A quadcopter's propeller, its motor's rotating cap and two bearings are all joined by this one piece, and 1,600 are needed a year. Along its axis from the motor's mounting face, the bearings' 4 mm bores span 0 to 12.5 mm, the cap's 5.5 mm bore spans 13.6 to 17 mm, the propeller's hub reaches 24 mm, and an M5 lock nut with a nylon ring at its top reaches 31 mm. Below that face, the 6 mm thick arm has an 8 mm hole right through, on the same axis. The propeller pulls up with 11 N, the rotor must come out of its bearings by hand for service, the nut's clamping must not draw it out of the cap, and it works outdoors; the bearings' inner rings are 5.6 mm across at their faces.

Removal by hand calls for a sliding fit, so the journal is ground to 3.99 mm. Stainless 420 resists damp and can be hardened, here to 34 HRC, before grinding.

Steps do the locating. A 5.4 mm shoulder rests on the upper bearing and stays inside its 5.6 mm inner ring, so it cannot rub on the rest. Above it, a 7 mm collar bears under the cap. When the nut is tightened, cap and propeller are clamped against this collar, and the 5.53 mm press seat only has to centre the cap.

Below the lower bearing, a groove 3.2 mm in diameter takes an E-clip. The 11 N pull passes through clip and shim to the bearing, and the shim's thickness sets the end play.

The M5 stud ends at 30.5 mm, so that it reaches the nut's nylon ring. A 2.5 mm bore, 12 mm deep from the top, saves about 0.45 g.

The part in CadQuery (millimetres):

```python
"""Motor shaft. Hardened and tempered to 34 HRC, then ground on the journal and the cap's seat."""

import cadquery as cq

BEARING_BORE = 4
JOURNAL_D = BEARING_BORE - 0.01  # slides through both inner rings, so that the bell goes in and out by hand
TUBE_H = 12.5
LEAD_IN = 0.3
PRESS = 0.03
HUB_Z = 13.6
HUB_BORE = 5.5
SEAT_Z = 17
STUD_D = 5
STUD_BORE = 2.5
STUD_BORE_L = 12
STUD_TOP = 30.5  # reaches into the lock nut's nylon ring, as it does once the nut is run home for flight
COLLAR_D, COLLAR_H, ABUTMENT_D, SHAFT_END = 7, 0.8, 5.4, -2
SHIM_T = 0.3
CLIP_GROOVE = 3.2
CLIP_T = 0.6
CLIP_PLAY = 0.05


def revolved(profile):
    """The section for a piece turned about z, from (diameter, z) corners."""
    return cq.Workplane("XZ").polyline([(d / 2, z) for d, z in profile]).close()


groove_w, seat_d, seat_top = CLIP_T + CLIP_PLAY, HUB_BORE + PRESS, SEAT_Z - LEAD_IN
shaft = revolved([
    (0, SHAFT_END), (JOURNAL_D - 2 * LEAD_IN, SHAFT_END), (JOURNAL_D, SHAFT_END + LEAD_IN),
    (JOURNAL_D, TUBE_H), (ABUTMENT_D, TUBE_H), (ABUTMENT_D, HUB_Z - COLLAR_H), (COLLAR_D, HUB_Z - COLLAR_H),
    (COLLAR_D, HUB_Z), (seat_d, HUB_Z), (seat_d, seat_top - LEAD_IN), (STUD_D, seat_top),
    (STUD_D, STUD_TOP - 0.5), (STUD_D - 1, STUD_TOP), (0, STUD_TOP),
]).revolve(360, (0, 0, 0), (0, 1, 0))

clip_groove = (
    cq.Workplane("XY", origin=(0, 0, -SHIM_T))
    .circle(COLLAR_D / 2)
    .circle(CLIP_GROOVE / 2)
    .extrude(-groove_w)
)
stud_bore = cq.Workplane("XY", origin=(0, 0, STUD_TOP)).circle(STUD_BORE / 2).extrude(-STUD_BORE_L)

result = shaft.cut(clip_groove).cut(stud_bore)
```
